Two wheel gearmotors lie end to end in the front axle of a robotic mower, and this part closes their housing from below, 30,000 times a year. In mm from the axle's middle, with y along it, x aft and the joint with the upper half at z 0: the motors are 42 across from |y| 66 to 170, and each carries a 46.1 x 47 plate (x by z) up to |y| 177 that must not turn under 12 Nm, with a 26 mm snout beyond it. A pivot pin along x runs in two 12 mm bushes whose flanges bear at |x| 15, between chassis blocks that start at |x| 16 for |y| under 20; 3.9 mm screws go up into the upper half at x ±14, y ±52 and x ±30, y ±162, 4 mm leads leave aft at y ±42, a wheel pushes up with 80 N at |y| 221, and hose water must not stay inside.

The wheel's 80 N outside the housing tips the motor, so its inner end presses down on this half. Between ribs at |y| 168.65 and 82, that is 80 × 52.4 / 86.7 = 48 N. A moulding in PA6-GF30 carries it on three ribs per motor, bored to 42.1 mm, so the walls need no full-length cradle.

The trough has 2.5 mm walls and is 52 mm wide. It narrows to 30 mm at the middle to pass between the chassis blocks, where short ribs support the bushes. At each end a square pocket, 7.5 mm long, holds the motor's plate against turning.

The ribs divide the trough into cells, which have 5 mm drain holes in their floors. In the two end pockets such a hole would lie wholly under the motor's plate, which rests on the floor from |y| 170 to 177, and the water would stay. Each of these two drains instead through a notch 5 mm wide in the foot of the end wall, from |y| 176 outward and up to z -19. The notch is open below, so the mould needs no slide for it. The four inner screws sit in deep wells with their heads 4 mm below the joint, so they are as short as the four in the outer ears. The lead holes are split at the joint, and the leads are simply laid in.

The model, in CadQuery:

```python
"""Lower axle housing."""

import math
import cadquery as cq

WALL = 2.5
CLEAR4 = 4.4  # 3.9 screws for plastics
AXLE_HALF = 26
AXLE_END = 180
WAIST = 15
MOTOR_FACE = 170
MOTOR_D = 42
AXLE_SCREWS = [(sx * x, sy * y) for x, y in ((14, 52), (30, 162)) for sx in (-1, 1) for sy in (-1, 1)]
AXLE_LEAD_Y = 42
AXLE_DRAINS = (32, 66, 104, 148)
FIN_Y = 125
GUIDE_FIN_Y = 82  # fins of the upper half, which run between the walls of a tunnel in the chassis; this half has ribs under them
SIDES = (-1, 1)


def tan(degrees):
    return math.tan(math.radians(degrees))


def plan(points, z=0, grow=0):
    """The wire of an outline with rounded corners at height z, grown all round."""
    wire = cq.Workplane("XY", origin=(0, 0, z))
    for k, (x, y, r) in enumerate(points):
        here = cq.Vector(x, y)
        before = cq.Vector(*points[k - 1][:2])
        after = cq.Vector(*points[(k + 1) % len(points)][:2])
        u, v = (here - before).normalized(), (after - here).normalized()
        turn = math.atan2(u.cross(v).z, u.dot(v))
        out = (cq.Vector(u.y, -u.x) + cq.Vector(v.y, -v.x)).normalized()
        here = here + out * (grow / math.cos(turn / 2))
        r += math.copysign(1, turn) * grow
        back_off = r * abs(math.tan(turn / 2))
        start, end = here - u * back_off, here + v * back_off
        middle = here - out * math.copysign(r / math.cos(turn / 2) - r, turn)
        wire = wire.lineTo(start.x, start.y) if k else wire.moveTo(start.x, start.y)
        wire = wire.threePointArc(middle, end)
    return wire.close().val()


def slab(points, root, tip, draft=1.0, grow=0):
    """An outline at height root, drawn to height tip and narrowing by its draft."""
    ends = [plan(points, root, grow), plan(points, tip, grow - abs(tip - root) * tan(draft))]
    return cq.Workplane(obj=cq.Solid.makeLoft(ends, True))


def pegs(points, root, tip, d, draft):
    """Bosses or core pins, d across at their roots."""
    long = abs(tip - root)
    cone = cq.Solid.makeCone(d / 2, d / 2 - long * tan(draft), long, cq.Vector(0, 0, 0), cq.Vector(0, 0, tip - root))
    return cq.Workplane("XY", origin=(0, 0, root)).pushPoints(points).eachpoint(cone)


def bosses(points, root, tip, d, draft=0.7):
    """Bosses that are d across at their tips."""
    return pegs(points, root, tip, d + 2 * abs(tip - root) * tan(draft), draft)


def bores(y0, y1, d):
    """Bores along the axle, from y0 to y1 at both ends."""
    bore = cq.Workplane("XZ", origin=(0, y1, 0)).circle(d / 2).extrude(y1 - y0)
    return bore.union(bore.mirror("XZ"))


BUSH_D, BUSH_LONG, BUSH_RIB_Y = 12, 9, 6.5

right = [(WAIST, 22, 3), (AXLE_HALF, 36, 6), (AXLE_HALF, AXLE_END, 4.5)]
right = [(x, -y, r) for x, y, r in reversed(right)] + right
outline = right + [(-x, y, r) for x, y, r in reversed(right)]
high, room = -AXLE_HALF, -(AXLE_HALF - WALL)
inner, ears = [p for p in AXLE_SCREWS if abs(p[0]) < AXLE_HALF], [p for p in AXLE_SCREWS if abs(p[0]) > AXLE_HALF]

webs = (
    cq.Workplane("XY", origin=(0, 0, high))
    .pushPoints([(0, s * y) for y in (MOTOR_FACE - 1.35, FIN_Y, GUIDE_FIN_Y) for s in SIDES])
    .rect(60, 2.6)
    .extrude(1 - high, taper=0.6)
)
seats = (
    cq.Workplane("XY", origin=(0, 0, high))
    .pushPoints([(s * (WAIST - (BUSH_LONG - 1) / 2), y) for s in SIDES for y in (-BUSH_RIB_Y, 0, BUSH_RIB_Y)])
    .rect(BUSH_LONG - 1, 2.4)
    .extrude(1 - high, taper=0.6)
)

# the pockets between the webs, rounded along their floors and up the corners at the webs
cells = (
    slab(outline, 1, room, 0.7, -WALL)
    .cut(webs)
    .edges()
    .filter(lambda e: e.Center().z < room + 0.01 or (e.Center().z < 0 and GUIDE_FIN_Y - 3 < abs(e.Center().y) < MOTOR_FACE + 1))
    .fillet(WALL / 2)
    .cut(seats)
    .cut(bosses(inner, high, 1, 12.5))
)

half = (
    slab(outline, 0, high, 0.7)
    .faces("<Z")
    .edges()
    .fillet(1.5 * WALL)
    .union(pegs(ears, 0, -4, 9.4, 0.7))
    .cut(cells)
)

# screws and drains
half = (
    half.cut(cq.Workplane("XY", origin=(0, 0, 1)).pushPoints(AXLE_SCREWS).circle(CLEAR4 / 2).extrude(-6))
    .cut(pegs(inner, high - 1, -4, 9, 0.7))
    .cut(
        cq.Workplane("XY", origin=(0, 0, high - 1))
        .pushPoints([(0, s * y) for y in AXLE_DRAINS for s in SIDES])
        .circle(2.5)
        .extrude(WALL + 2)
    )
)

# the motor's plate covers the floor of each end pocket, which drains through a notch in the foot of the end wall
half = half.cut(
    cq.Workplane("XY", origin=(0, 0, high - 1))
    .pushPoints([(0, s * (AXLE_END - 1.5)) for s in SIDES])
    .rect(5, 5)
    .extrude(WALL + 5.5, taper=1)
)

# motors, bush, end openings and leads
half = (
    half.cut(bores(70, MOTOR_FACE + 1, MOTOR_D + 0.1))
    .cut(cq.Workplane("YZ").circle(BUSH_D / 2).extrude(20, both=True))
    .cut(bores(AXLE_END - 4, AXLE_END + 1, 26.4))
    .cut(
        cq.Workplane("YZ", origin=(20, 0, 0))
        .pushPoints([(s * AXLE_LEAD_Y, 0) for s in SIDES])
        .circle(2.6)
        .extrude(10)
    )
)

result = half
```
